- Design the cover over the right front corner of a mobile robot, just above its scanner slot. It also shows a green status light.
- Datum: drive axle, centre line and floor.
- The middle cover ends 170 mm right of centre. Its section is 388 mm ahead at 213 mm high, 367 at 254 and 309 at 277.8.
- The side cover, 273 mm right, has that section 61 mm further back.
- Below lies a plate with its top at 213 mm. M4 screws come up through it at (354 ahead, 198 right) and (331, 237).
- Above, a steel plate with its underside at 278 mm overhangs the top edge by about 2 mm.
- The light's lens is a hook with a 7 mm stroke. Measured along the lower edge, it starts 21 mm from the middle cover's bottom corner and is 91 mm long, and lies 12 to 35 mm up the lower slope. A 96 × 29 mm light bar sits behind.
- No screw heads in view. Yearly need: 100.

Screws come only from below, so the fixing is a 24 mm lip along the lower edge, resting on the plate. Two M4 clinch nuts are pressed into 5.4 mm holes in it. The threads are then part of the cover, and nothing shows outside.

The top edge needs no lip. It tucks under the overhanging plate with 1 mm to spare, which hides it. That leaves two parallel bends, one for the lip and one between the slopes, so the piece is laser cut from 1.5 mm DC01 and folded. The neighbours' section would leave only 0.2 mm: paint on the lip and the top edge takes about 0.15 mm, and half a degree at the lip's bend lifts the top edge, 68 mm further in, by 0.6 mm. The edge would then stand 0.55 mm too high and foul the plate. So it lies at 277 mm, and the folded height is 64 ± 0.5 mm, which leaves at least 1 − 0.5 − 0.15 = 0.35 mm after painting. Half a degree at both bends would lift the edge by 1 mm, so the height is measured on the first piece of each batch, and the upper bend is set to suit. The top edge lies 0.8 mm lower than those of the covers on both sides; this step runs out to nothing at the bend between the slopes.

The lens window is cut in the same laser pass, 0.25 mm larger all round than the hook, which leaves room for paint. It stays on the lower slope, clear of both bends, because a bend close to a cut-out would pull its edge. The flat sheet round it gives the light bar a place to stick. The corner is tumbled before coating, since hands meet its edges.

The part in CadQuery (millimetres):

```python
"""Right brow corner."""

import math
import cadquery as cq

CLINCH_HOLE = 5.4  # for self-clinching nuts
HALF_WIDTH, HALF_NOSE, FACET = 273, 170, 61
SHEET, BEND_R, LIP, SEAM = 1.5, 1.5, 24, 0.7
SLOT, COVER_TOP = (160, 213), 278
BROW = [(-388, SLOT[1]), (-367, 254), (-309, COVER_TOP - 1)]  # the top edge has 1 mm under the plate, for paint and folding error
COVER_SCREW = 15  # from a cover's face to its screws
CORNER_SCREWS = (0.35, 0.72)  # shares of a corner cover's length
HOOK = [(21, 12), (28, 35), (112, 35), (110, 28), (33, 28), (28, 12)]  # along and up the brow's corner

ACROSS = cq.Vector(FACET, HALF_WIDTH - HALF_NOSE, 0).normalized()
COVER_PLANE = cq.Plane((0, 0, 0), (ACROSS.y, -ACROSS.x, 0), ACROSS * -1)


def folded(rows, t, r):
    """Sheet with parallel bends to the left. rows: (x, y, from, to), the corners of one face and how far
    each bend runs along z. The metal lies to the left of the way through the rows."""
    corners = [cq.Vector(x, y, 0) for x, y, *_ in rows]
    ways = [(b - a).normalized() for a, b in zip(corners, corners[1:])]
    turns = [0, *(a.getAngle(b) for a, b in zip(ways, ways[1:])), 0]
    radius = r + t
    backs = [radius * math.tan(turn / 2) for turn in turns]
    body = cq.Workplane()
    for k, way in enumerate(ways):
        left = cq.Vector(-way.y, way.x, 0)
        start, end = corners[k] + way * backs[k], corners[k + 1] - way * backs[k + 1]
        run = (end - start).Length
        (a0, a1), (b0, b1) = rows[k][2:], rows[k + 1][2:]
        body = body.union(
            cq.Workplane(cq.Plane(start, way, left))
            .polyline([(0, -a0), (run, -b0), (run, -b1), (0, -a1)])
            .close()
            .extrude(t)
        )
        if turns[k + 1]:
            body = body.union(
                cq.Workplane(cq.Plane(end, left, way * -1))
                .polyline([(0, -b0), (t, -b0), (t, -b1), (0, -b1)])
                .close()
                .revolve(math.degrees(turns[k + 1]), (radius, 0, 0), (radius, -1, 0))
            )
    return body


def cover():
    """The right corner cover that follows the brow, with a fixing lip below."""
    rows = []
    for x, z in BROW:
        a = COVER_PLANE.toLocalCoords(cq.Vector(x + FACET, HALF_WIDTH, z))
        b = COVER_PLANE.toLocalCoords(cq.Vector(x, HALF_NOSE, z))
        sharp = (x, z) == BROW[0]
        rows.append((a.x, z, a.z + SEAM * 3.6, b.z - SEAM * (1.8 + 2 * sharp)))
    x, z, a, b = rows[0]
    lip = (x + LIP, z, a + 17, b - 17)
    body = folded([lip, *rows][::-1], SHEET, BEND_R)
    return cq.Workplane(obj=body.val().moved(COVER_PLANE.location))


def corner_spots():
    x, normal = BROW[0][0], COVER_PLANE.xDir
    return [
        (
            x + FACET * f + normal.x * COVER_SCREW,
            HALF_NOSE + (HALF_WIDTH - HALF_NOSE) * f + normal.y * COVER_SCREW,
        )
        for f in CORNER_SCREWS
    ]


def facet():
    """The outer face of the cover's lower slope: x across, y up the slope, z outward."""
    (x0, z0), (x1, z1) = BROW[:2]
    normal = ACROSS.cross(cq.Vector(x1 - x0, 0, z1 - z0)).normalized() * -1
    return cq.Plane((x0, HALF_NOSE, z0), ACROSS * -1, normal)


def hook(grow):
    wire = cq.Wire.makePolygon([cq.Vector(-u, v, 0) for u, v in HOOK], close=True)
    return wire.fillet2D(1.5, wire.Vertices()).offset2D(grow)[0]


def make_right_brow_corner():
    screws = (
        cq.Workplane("XY", origin=(0, 0, SLOT[1]))
        .pushPoints(corner_spots())
        .circle(CLINCH_HOLE / 2)
        .extrude(SHEET)
    )
    opening = cq.Solid.extrudeLinear(hook(0.25), [], cq.Vector(0, 0, -SHEET))
    return cover().cut(screws).cut(cq.Workplane(obj=opening.moved(facet().location)))


result = make_right_brow_corner()
```
